Needed: the backbone of a robot's lift mast, 50 a year. Heights count from the frame's top.

- Four M8 bolts hold its back to a steel post, 28 mm either side of the middle, at 75 and 210 mm.
- Its front carries two rails 15 mm wide and 980 mm long, centred at ±24 mm, starting at 465 mm, with M4 screws every 60 mm.
- Two blocks for a lift screw, whose axis is 57.5 mm in front of the rail seats, bolt on with M5 at ±37 mm, at heights of 362, 374, 437 and 449 mm.
- A plate closes the top at 1,510 mm, held by four M4 screws at ±44.5 mm, 7.5 and 23.5 mm behind the rail seats.
- A sheet cover leaves 99 mm of width, 121 mm front to back, with the rail seats 89 mm behind its front inner face. M4 screws hold it to the back at ±22 mm, at heights of 330, 710, 1,090 and 1,470 mm.
- Two limit sensors sit on the middle of the front, with M4 screws at 490 and 1,475 mm and 6 mm holes for their leads at 480 and 1,485 mm.
- A stop button's box sits on the back, with M4 screws 22 mm to the robot's right of the middle, at 922 and 998 mm. Its lead needs a 10 mm hole 14 mm to the right, at 938 mm.

About six cables up to 5 mm thick must rise inside, away from the moving carriage. The arm puts 50 N m on the rails at up to 1,435 mm. The air is humid.

The same section runs the full 1,460 mm, and it needs a closed duct, so an aluminium extrusion fits. It is a box 98 mm wide and 32 mm deep with a hollow of 80 × 21 mm for the cables. The front wall is 6 mm, to hold the M4 and M5 threads.

A plain box this shallow would be soft fore and aft. Two ribs, 4.5 mm thick, run 46.5 mm forward along the edges and raise the stiffness about 3.5 times, to about 770,000 mm⁴. With 50 N m at the top, the core then bends about 0.7 mm.

Extruded faces aren't straight enough for rails, so both seats are milled in one set-up. A spine 33 mm wide and 1.5 mm high stays between them; the rails lie against it and are parallel without measuring. Holes of 16.5 mm in the front let spacers in around the M8 bolts, so tightening can't crush the box.

CAD program (CadQuery, mm):

```python
"""Mast core. An extrusion: a box that ducts the cables, with two ribs, and with seats for the rails that are milled in one set-up.

z counts from the floor, and the frame's top is at z = 190. The front looks toward -x, and +y is the robot's right.
"""

import cadquery as cq

SIDES = (-1, 1)
PITCH = {2: 0.4, 2.5: 0.45, 3: 0.5, 4: 0.7, 5: 0.8, 6: 1, 8: 1.25, 12: 1, 22: 1}
CORE = {2: 1.6, 2.5: 2.05, 3: 2.5, 4: 3.3, 5: 4.2, 6: 5}  # tap drills
CLEAR = {2: 2.4, 2.5: 2.9, 3: 3.4, 4: 4.5, 5: 5.5, 6: 6.6, 8: 9}  # ISO 273 medium
MAST_REAR = 430
MAST_T = 1.5
LIFT_STROKE, OVERTRAVEL = (-275, 540), 10  # it works within the stroke; the limit sensors trip 5 beyond it, and the buffers stand 10 beyond it
STOP_BOX_AT = (22, 1150)
STOP_BOX_EAR = 38
STOP_BOX_LEAD = (-8, -22)
CORE_REAR, CORE_FACE, CORE_Y, CORE_Z, CORE_RIB = MAST_REAR - MAST_T, 396.5, 49, (240, 1700), (350, 4.5)
CORE_WALLS = (6, 5, 9)  # front, rear, sides
SPINE_Y = 16.5
SPINE_H = 1.5
MAST_BOLTS, SPACER = [(s * 28, z) for z in (265, 400) for s in SIDES], (16, 27.5)  # the spacers keep the bolts from crushing the box
COVER_SCREWS = [(22, z) for z in (520, 900, 1280, 1660)]
RAIL_Y = 24
RAIL_Z = (655, 1635)
RAIL_PITCH = 60
RAIL_SCREWS = [(s * RAIL_Y, z) for s in SIDES for z in range(RAIL_Z[0] + 10, RAIL_Z[1], RAIL_PITCH)]
BRACKET_Z = 546
THRUST_Z = 621
BRACKET_SCREWS = [(s * 37, z) for s in SIDES for z in (6, 18)]
TOP_SCREWS = [(x, s * (CORE_Y - CORE_WALLS[2] / 2)) for x in (404, 420) for s in SIDES]
CARRIAGE_Z = (950, 1130)
LIMIT_OFF = 10
LIMIT_HOLE = 6
LIMIT_TRIPS = [edge + end + s * OVERTRAVEL / 2 for s, edge, end in zip(SIDES, CARRIAGE_Z, LIFT_STROKE)]
LIMIT_Z = [z - s * LIMIT_OFF for s, z in zip(SIDES, LIMIT_TRIPS)]


def mirrored(points):
    """The whole outline from its half on the +y side."""
    return [*points, *[(x, -y) for x, y in reversed(points)]]


CORE_RIBS = [(CORE_RIB[0], CORE_Y - CORE_RIB[1]), (CORE_RIB[0], CORE_Y), (CORE_REAR, CORE_Y)]
CORE_SECTION = mirrored([(CORE_FACE - SPINE_H, SPINE_Y), (CORE_FACE, SPINE_Y), (CORE_FACE, CORE_Y - CORE_RIB[1]), *CORE_RIBS])
STOP_BOX_SCREWS = [(STOP_BOX_AT[0], STOP_BOX_AT[1] + s * STOP_BOX_EAR) for s in SIDES]
STOP_BOX_HOLE = (STOP_BOX_AT[0] + STOP_BOX_LEAD[0], STOP_BOX_AT[1] + STOP_BOX_LEAD[1])
CORE_HOLLOW = mirrored([(CORE_FACE + CORE_WALLS[0], CORE_Y - CORE_WALLS[2]), (CORE_REAR - CORE_WALLS[1], CORE_Y - CORE_WALLS[2])])

bottom = cq.Workplane("XY", origin=(0, 0, CORE_Z[0]))
hollow = bottom.polyline(CORE_HOLLOW).close().extrude(CORE_Z[1] - CORE_Z[0]).edges("|Z").fillet(1)
core = (
    cq.Workplane("XY", origin=(0, 0, CORE_Z[0]))
    .polyline(CORE_SECTION)
    .close()
    .extrude(CORE_Z[1] - CORE_Z[0])
    .edges("|Z and <X")
    .fillet(1)
    .edges("|Z and >X")
    .fillet(5.5)
    .cut(hollow)
)

# front wall, from the face of the spine
front = CORE_WALLS[0] + SPINE_H
core = (
    core.copyWorkplane(cq.Workplane("YZ", origin=(CORE_FACE - SPINE_H, 0, 0)))
    .pushPoints(RAIL_SCREWS + [(0, z) for z in LIMIT_Z])
    .circle(4 / 2)
    .cutBlind(front)
    .pushPoints([(y, base + z) for base in (BRACKET_Z, THRUST_Z) for y, z in BRACKET_SCREWS])
    .circle(5 / 2)
    .cutBlind(front)
    .pushPoints([(0, z) for z in LIMIT_TRIPS])
    .circle(LIMIT_HOLE / 2)
    .cutBlind(front)
    .pushPoints(MAST_BOLTS)
    .circle((SPACER[0] + 0.5) / 2)
    .cutBlind(front)
)

# rear wall
core = (
    core.copyWorkplane(cq.Workplane("YZ", origin=(CORE_REAR, 0, 0)))
    .pushPoints(MAST_BOLTS)
    .circle(CLEAR[8] / 2)
    .cutBlind(-CORE_WALLS[1])
    .pushPoints([(s * y, z) for y, z in COVER_SCREWS for s in SIDES] + STOP_BOX_SCREWS)
    .circle(4 / 2)
    .cutBlind(-CORE_WALLS[1])
    .pushPoints([STOP_BOX_HOLE])
    .circle(10 / 2)
    .cutBlind(-CORE_WALLS[1])
)

# blind tapped holes in the top, drilled three pitches deeper
core = (
    core.copyWorkplane(cq.Workplane("XY", origin=(0, 0, CORE_Z[1])))
    .pushPoints(TOP_SCREWS)
    .circle(4 / 2)
    .cutBlind(-10)
    .pushPoints(TOP_SCREWS)
    .circle(CORE[4] / 2)
    .cutBlind(-(10 + 3 * PITCH[4]))
)

result = core
```
